A levelling foot's M10 stud passes right through a 40 mm slotted rail, in a 10.5 mm hole drilled across it on the slot's centre line, and is clamped by a nut below and a nut with washer above. Both bear on the lips of a slot, and the lips bend. We need something inside the slot that props them.

The slot, measured from the rail's face: opening 8.2 mm, lips 3 mm thick, inside width 20 mm down to 7 mm depth, then tapering to 9.6 mm at the floor, 12.2 mm deep. The stud crosses on the slot's centre line, 48 mm from the rail's open end, and the part has to go in from that end. Inward, the slot is free for 100 mm.

The nuts are tightened to 20 N m, which clamps with about 10 kN. Indoor use. 960 a year.

The part must carry 10 kN from the lips to the slot's floor, so it fills the slot: 19.4 mm wide, 8.9 mm high, with 45 degree flanks. It has 0.3 mm of play under the lips and at each side, enough to slide in, and the lips close that gap before they can bend far.

A 10.5 mm hole clears the stud. It is wider than the 9 mm bottom face, so straight under the stud little is left to stand on. The length of 24 mm makes up for it: nearly 7 mm of solid block remains at each end. About 135 mm2 bears on the floor, and 10,000 / 135 = 74 MPa is well within 6063-T6.

With 960 a year, milling each block would be wasteful. A bar of the slot's shape is sawn to length, drilled once and tumbled to take off the burrs.

The model, in FreeCAD:

```python
"""Slot block. The rail's face is y = 0, with the slot's floor toward -y. The slot runs along z, and the stud along y."""

import FreeCAD as App
import Part
from FreeCAD import Vector

FRONT = Vector(0, -1, 0)
UP = Vector(0, 0, 1)
CLEARANCE = {3: 3.4, 4: 4.5, 5: 5.5, 6: 6.6, 8: 9, 10: 10.5}

FRAME_SLOT = {"lip": 3, "width": 20, "knee": 7, "floor": 9.6, "depth": 12.2}
SLOT_BLOCK, SLOT_PLAY = 24, 0.3  # props the lips under the nuts of the feet


def polygon(corners):
    """A face in XY through corners (x, y)."""
    points = [Vector(x, y, 0) for x, y in corners]
    return Part.Face(Part.makePolygon(points + points[:1]))


def mirrored(half):
    return [*half, *((-x, y) for x, y in reversed(half))]


SLOT_BLOCK_SECTION = mirrored([
    (FRAME_SLOT["width"] / 2 - SLOT_PLAY, -FRAME_SLOT["lip"] - SLOT_PLAY),
    (FRAME_SLOT["width"] / 2 - SLOT_PLAY, -FRAME_SLOT["knee"]),
    (FRAME_SLOT["floor"] / 2 - SLOT_PLAY, -FRAME_SLOT["depth"]),
])

block = polygon(SLOT_BLOCK_SECTION).extrude(UP * SLOT_BLOCK)
hole = Part.makeCylinder(CLEARANCE[10] / 2, FRAME_SLOT["depth"] + 1, Vector(0, 0, SLOT_BLOCK / 2), FRONT)

result = block.cut(hole)
Part.show(result)
```
